Two of these stand on the front of a power supply, one 32 mm above the other. They clamp a wire finger guard and form the hinge of a sprung wire that keeps the mains plug in. 20,000 are needed a year.

- Each sits on an M3 screw that stands 3.6 mm out of the guard. The screw is driven from behind, so the piece must be held against turning.
- The hinge wire is 1.5 mm thick and runs vertically through the piece, 5.4 mm in front of the guard. Its end reaches 2.5 mm past the screw's axis.
- On the side toward the other post, the wire turns away; its near face runs 3.4 mm from the screw's axis.
- The wire must turn freely and must not touch the screw.
- Fingers brush against it. Room air.

Holding the piece with a spanner while the screw is driven calls for flats, so I start from hexagon bar, 6.35 mm across. A flat faces the turned wire and clears it by 0.2 mm. The material is free-cutting brass C360, quick to drill and tap at 20,000 a year, with nickel plating for looks and wear.

The post is 8 mm long. A 2 mm cross hole, 5.4 mm from the seat, gives the 1.5 mm wire room to turn and leaves about 1.4 mm of brass in front of it. The M3 thread runs right into the cross hole, so it is full over the whole length that the screw uses. The screw ends 0.8 mm short of the hole and about 1 mm from the wire.

Both ends are chamfered at 30°, which takes the sharp corners off for fingers.

The part in CadQuery (millimetres):

```python
"""Post."""

from math import cos, radians, tan
import cadquery as cq

POST_AF, POST_L, POST_EYE, POST_EYE_D, POST_TAP, POST_DRILL = 6.35, 8, 5.4, 2, 5.8, 6.6
POST_CHAMFER_D, POST_CHAMFER_L = 5.6, 0.6

face, rim = POST_CHAMFER_D / 2, POST_CHAMFER_D / 2 + POST_CHAMFER_L / tan(radians(30))
turned = (
    cq.Workplane("XZ")
    .polyline([(0, 0), (face, 0), (rim, POST_CHAMFER_L), (rim, POST_L - POST_CHAMFER_L), (face, POST_L), (0, POST_L)])
    .close()
    .revolve(360, (0, 0, 0), (0, 1, 0))
)

post = (
    cq.Workplane("XY")
    .polygon(6, POST_AF / cos(radians(30)))
    .extrude(POST_L)
    .intersect(turned)
    .cut(cq.Workplane("XY").circle(1.5).extrude(POST_TAP))  # M3, full thread into the eye
    .cut(cq.Workplane("XY").circle(1.25).extrude(POST_DRILL))
    .cut(cq.Workplane("XZ", origin=(0, 0, POST_EYE)).circle(POST_EYE_D / 2).extrude(POST_AF, both=True))
)

result = post
```
